Rear shell of the dart launcher that forms a toy robot's right forearm. A front shell closes it. Heights are from the elbow's axis; depths are behind the seam.

- Elbow link: a neck 10 mm wide, reaching 8.5 mm deep, leaves the top between -6.5 and -8.3. Under it a flange reaches 12 mm deep.
- Barrels: a cluster 35.9 mm across leaves the lower end, where a 41 mm muzzle cap, fixed to the barrels, meets the shell at -80.
- Barrel plate: 47 mm wide, from -68.5 to -66, with a tab 14.8 mm wide that reaches 22.1 mm deep.
- Catches: five spring leaves round the barrels stand in the plate and end at -20. The rearmost is 4.4 mm wide and lies 20.2 mm deep; its socket, up to -61, reaches 21.3 mm. A cam swings its tip out to 22.7 mm.
- Counting switch: 4 mm wide, 5 high, from 11 to 19 mm deep, centred at -16 and 7.6 mm toward the body. It must not shift.

A forced arm puts 0.2 N m on the elbow link. Toys get dropped. Make 100,000 a year.

The barrels are held without screws of their own. The muzzle cap stops them from moving in, and the wells of the two lower screws stand just under the barrel plate and stop them from dropping out. A hollow rail down the back takes the plate's tab, so the cluster can't turn. The rail is 22.5 mm deep inside, and the bulge at its top 25.5 mm, so the rearmost catch has room to swing.

The elbow link hooks under the roof. At 0.2 N m, over some 20 mm of flange, it pulls with about 10 N on a wall that its own notch has weakened. A rib 1.5 mm thick on each side of the notch stiffens it, with 0.5 mm rounds at the roots.

The counting switch is cemented in a pocket 2.8 mm deep, with 0.1 mm of play, so its place comes from the mould.

White ABS at 1.5 mm suits a shell that gets dropped. It's moulded open toward the seam. Four screws enter from behind, where their heads are least seen. Vents, pipes and panels are decoration and follow the pull.

CAD program (FreeCAD, mm):

```python
"""Launcher back. The origin is on the elbow's axis, z points up and +x toward the body; the seam is at y = 13.5, and depth runs from it toward +y."""

import math
import FreeCAD as App
import Part
from FreeCAD import Vector

WALL = 1.5
DRAFT = 1.0  # degrees
ROOT_R = 0.5
SHARP = 40  # faces that turn by more degrees than this meet in a corner
FOREARM_Y = 13.5  # the forearm's middle lies this far behind the elbow
FOREARM_TOP = -6.5
LAUNCHER = [(-80, -0.02, [(24, 0), (23.5, 9), (12, 19.5)]), (-77, 0, [(26.5, 0), (26, 10.5), (13, 22)]), (-62, 0, [(26.5, 0), (26, 10.5), (13, 22)]),
            (-60.5, 0, [(26, 0), (25.5, 9.5), (12, 21.5)]),
            (-12, 0, [(26, 0), (25.5, 9.5), (12, 21.5)]), (FOREARM_TOP, 0.02, [(21, 0), (20.5, 8), (11, 18)])]
LAUNCHER_BLOCK = [(-31, -0.03, [(19, 0), (18.5, 20), (13, 25.5)]), (-29, -0.03, [(19.5, 0), (19, 21), (13.5, 27)]), (-14, 0, [(19.5, 0), (19, 21), (13.5, 27)]),
                  (FOREARM_TOP - 0.5, 0.03, [(17, 0), (16.5, 17), (12, 21)])]
MUZZLE_TIP = -94
CLEAR_D, SPIGOT_D = 2.8, 4.2
WELL_D, WELL_BORE, WELL_FLOOR = 7.8, 5.4, 2.5
BOSS_DRAFT = 0.7
GLUE_PLAY = 0.1
LAUNCHER_SCREWS = [(hand * u, v) for hand in (1, -1) for u, v in ((16.5, -13.5), (21.8, -72.5))]
LEAF_SWITCH = (8, 4, 5)
ELBOW_LINK_HALF = 5
ELBOW_NECK = 8.5
COUNTER_AT = (7.6, FOREARM_Y + 11, MUZZLE_TIP + 78)
PULL = Vector(0, 1, 0)


def slope(degrees):
    return math.tan(math.radians(degrees))


def at(u, v, w=0):
    """u runs along x and v along z; w runs out of the parting plane along the pull."""
    return Vector(u, FOREARM_Y + w, v)


def flipped(outline):
    return [(-p[0], *p[1:]) for p in reversed(outline)]


def symmetric(outline):
    """The whole outline from its right half."""
    return outline + [p for p in flipped(outline) if p[0]]


def oblong(u0, u1, v0, v1, radius=0):
    return [(u0, v0, radius), (u1, v0, radius), (u1, v1, radius), (u0, v1, radius)]


def centred(spot, width, height, radius=0):
    return oblong(spot[0] - width / 2, spot[0] + width / 2, spot[1] - height / 2, spot[1] + height / 2, radius)


def inset(outline, by):
    """The outline moved inward all round; corner radii follow."""
    points = [Vector(p[0], p[1], 0) for p in outline]
    sense = math.copysign(1, sum(a.cross(b).z for a, b in zip(points, points[1:] + points[:1])))
    moved = []
    for i, here in enumerate(points):
        come = (here - points[i - 1]).normalize()
        go = (points[(i + 1) % len(points)] - here).normalize()
        there = here + Vector(-come.y - go.y, come.x + go.x, 0) * (sense * by / (1 + come.dot(go)))
        radius = outline[i][2] if len(outline[i]) > 2 else 0
        if radius > 0:
            radius = max(radius - by * math.copysign(1, sense * come.cross(go).z), 0.15)
        moved.append((there.x, there.y, radius))
    return moved


def contour(outline, place):
    """A closed wire through corners (u, v) or (u, v, radius); place(u, v) puts them in space."""
    points = [place(*p[:2]) for p in outline]
    turns = []
    for i, here in enumerate(points):
        radius = outline[i][2] if len(outline[i]) > 2 else 0
        if radius:
            back = (points[i - 1] - here).normalize()
            on = (points[(i + 1) % len(points)] - here).normalize()
            half = back.getAngle(on) / 2
            a, b = here + back * (radius / math.tan(half)), here + on * (radius / math.tan(half))
            middle = here + (back + on).normalize() * (radius / math.sin(half) - radius)
            turns.append((a, Part.Arc(a, middle, b).toShape(), b))
        else:
            turns.append((here, None, here))
    edges = []
    for (_, bend, end), (start, _, _) in zip(turns, turns[1:] + turns[:1]):
        if bend:
            edges.append(bend)
        if (end - start).Length > 1e-6:
            edges.append(Part.LineSegment(end, start).toShape())
    return Part.Wire(edges)


def turned(profile, origin, axis, seam):
    """A solid of revolution from corners (radius, height)."""
    wire = contour(profile, lambda r, h: origin + seam * r + axis * h)
    return Part.Face(wire).revolve(origin, axis, 360)


def gathered(shape):
    solids = shape.Solids
    return solids[0] if len(solids) == 1 else Part.makeCompound(solids)


def less(whole, *tools):
    return gathered(whole.cut(list(tools)))


def join(body, *shapes):
    return gathered(body.fuse([solid for shape in shapes for solid in shape.Solids]).removeSplitter())


def cut(body, *shapes):
    return gathered(body.cut([solid for shape in shapes for solid in shape.Solids]).removeSplitter())


def corners(solid, sense, where=lambda point: True):
    """The sharp edges of a solid, its outside corners (sense 1) or its inside ones (-1), that lie from end to end where the test says."""
    sharp = []
    for edge in solid.Edges:
        faces = solid.ancestorsOfType(edge, Part.Face)
        if len(faces) != 2:
            continue
        first, last = edge.ParameterRange
        start, middle, end = [edge.valueAt(first + (last - first) * along) for along in (0, 0.5, 1)]
        if not (where(start) and where(middle) and where(end)):
            continue
        a, b = [face.normalAt(*face.Surface.parameter(middle)) for face in faces]
        if math.degrees(a.getAngle(b)) > SHARP:
            # a step out of one face and into the other stays in the material only at an inside corner
            inside = solid.isInside(middle + (a - b) * 0.02, 1e-5, False)
            if inside == (sense < 0):
                sharp.append(edge)
    return sharp


def pad(outline, w0, w1, draft=DRAFT, true_at=None):
    """A prism that narrows along the pull (widens, if draft is negative); the outline holds at w0, or at true_at."""
    level = w0 if true_at is None else true_at
    return Part.makeLoft([contour(inset(outline, (w - level) * slope(draft)), lambda u, v: at(u, v, w)) for w in (w0, w1)], True, True)


def rib(outline, w0=-3, w1=70):
    """A rib that stands from the wall to w0; it is taken out of the room inside a shell."""
    return pad(outline, w0, w1, -BOSS_DRAFT, max(w0, 0))


def above(solid, level=0):
    return less(solid, Part.makeBox(800, 100, 800, at(-400, -400, level - 100)))


def eased(room, radius):
    """The room with those of its corners rounded that lie beyond the parting plane."""
    edges = [edge for edge in corners(room, 1) if edge.CenterOfMass.y > FOREARM_Y + 0.01] if radius else []
    return gathered(room.makeFillet(radius, edges)) if edges else room


def facets(levels, wall=0):
    """A faceted half body, the same on both sides, through levels (v, fall, corners (u, w) from the parting to the middle);
    with wall, the room inside it or, if negative, a larger body."""
    sections = []
    for k, (v, fall, points) in enumerate(levels):
        a, b = levels[max(k - 1, 0)], levels[min(k + 1, len(levels) - 1)]
        steep = min(math.hypot(1, (b[2][-1][1] - a[2][-1][1]) / (b[0] - a[0])), 1.4)
        (u0, _), (u1, w1) = points[:2]
        outline = inset(symmetric([(u0 + (u0 - u1) * 6 / w1, -6), *points[1:]]), wall * steep)
        if wall > 0 and k in (0, len(levels) - 1):
            v += wall * (-1 if k else 1)
        sections.append(contour(outline, lambda u, w: at(u, v - fall * w, w)))
    return above(Part.makeLoft(sections, True, True), -1 if wall > 0 else 0)


def launcher_skin(wall=0):
    rail = pad(inset(oblong(-9.5, 9.5, -78, -20), wall), 12, 24 - wall, 3, 20)
    first, *others = [eased(body, wall / 2) for body in (facets(LAUNCHER, wall), facets(LAUNCHER_BLOCK, wall), rail)]
    return gathered(first.fuse(others))


def link_notch():
    return pad(centred((0, FOREARM_TOP - 1), 2 * ELBOW_LINK_HALF + 0.3, 5), -1, ELBOW_NECK + 0.1, true_at=0)


def roof_ribs(low=FOREARM_TOP - 6):
    """They stiffen the roof on each side of the elbow link's flange."""
    return [rib(oblong(hand * (ELBOW_LINK_HALF + 1.2) - 0.75, hand * (ELBOW_LINK_HALF + 1.2) + 0.75, low, FOREARM_TOP - 0.7)) for hand in (1, -1)]


def hollow(body, room, screws, inner):
    """Hollows the shell, and leaves its ribs and bosses (inner) standing. At each screw it gets a well."""
    height = 73
    wells = [Part.makeCone(WELL_D / 2, WELL_D / 2 + height * slope(BOSS_DRAFT), height, at(*spot, -3), PULL) for spot in screws]
    body = cut(body, less(room, *inner, *wells))
    profile = [(0, -1), ((SPIGOT_D + 0.25) / 2, -1), ((SPIGOT_D + 0.25) / 2, 1), (CLEAR_D / 2, 1),
               (CLEAR_D / 2, WELL_FLOOR), (WELL_BORE / 2, WELL_FLOOR), (WELL_BORE / 2 + 60 * slope(BOSS_DRAFT), WELL_FLOOR + 60),
               (0, WELL_FLOOR + 60)]
    return cut(body, *(turned(profile, at(*spot), PULL, Vector(1, 0, 0)) for spot in screws))


counter = centred((COUNTER_AT[0], COUNTER_AT[2]), LEAF_SWITCH[1] + GLUE_PLAY, LEAF_SWITCH[2] + GLUE_PLAY)
socket = COUNTER_AT[1] - FOREARM_Y + LEAF_SWITCH[0]
inner = [*roof_ribs(), rib(inset(counter, -1.2), socket - 2.8)]

part = gathered(launcher_skin().removeSplitter())
for hand in (1, -1):
    mirrored = (lambda outline: outline) if hand > 0 else flipped
    part = join(part, pad(mirrored(oblong(24, 27.3, -60, -11)), 0, 6, 3))  # side rail
    part = join(part, above(turned([(0, 25), (6.5, 25), (5, 29), (3.2, 29.2), (2.8, 28), (0, 27.85)],
                                   Vector(0, FOREARM_Y, -18), Vector(hand, 0, 0), Vector(0, 0, 1))))
    part = join(part, pad(mirrored(oblong(14.5, 18.5, -38, -31.5, 1)), 12, 20.3, 5, 17).common(facets(LAUNCHER, -1.6)),
                pad(mirrored(oblong(20, 23, -36, -12, 1)), 8, 20, 3, 14).common(facets(LAUNCHER, -1.2)))  # pipes
vents = [pad(oblong(hand * 19.3 - 4.3, hand * 19.3 + 4.3, v, v + 1.3), 5, 30, -DRAFT, 14) for hand in (1, -1) for v in (-67.6, -64.8)]
part = cut(part, less(Part.makeCompound(vents), facets(LAUNCHER, 0.55)))
part = cut(part, *(pad(oblong(-wide, wide, low, high), depth - 0.5, 30, -20)
                   for wide, low, high, depth in ((8, -27, -17, 27), (5.5, -51, -33, 24), (5.5, -72, -65, 24))))  # panels
part = hollow(part, launcher_skin(WALL), LAUNCHER_SCREWS, inner)
roots = corners(part, -1, lambda p: abs(abs(p.x) - ELBOW_LINK_HALF - 1.2) < 1.2 and p.z > FOREARM_TOP - 12)
part = gathered(part.makeFillet(ROOT_R, roots))  # roots of the roof's ribs
part = cut(part, link_notch(), Part.makeCylinder(36.4 / 2, 4.3, Vector(0, FOREARM_Y, LAUNCHER[0][0] - 2)))
part = cut(part, pad(counter, socket - 4, socket, 0), pad(inset(counter, 0.5), socket - 1, 25.2))

result = part
Part.show(result)
```
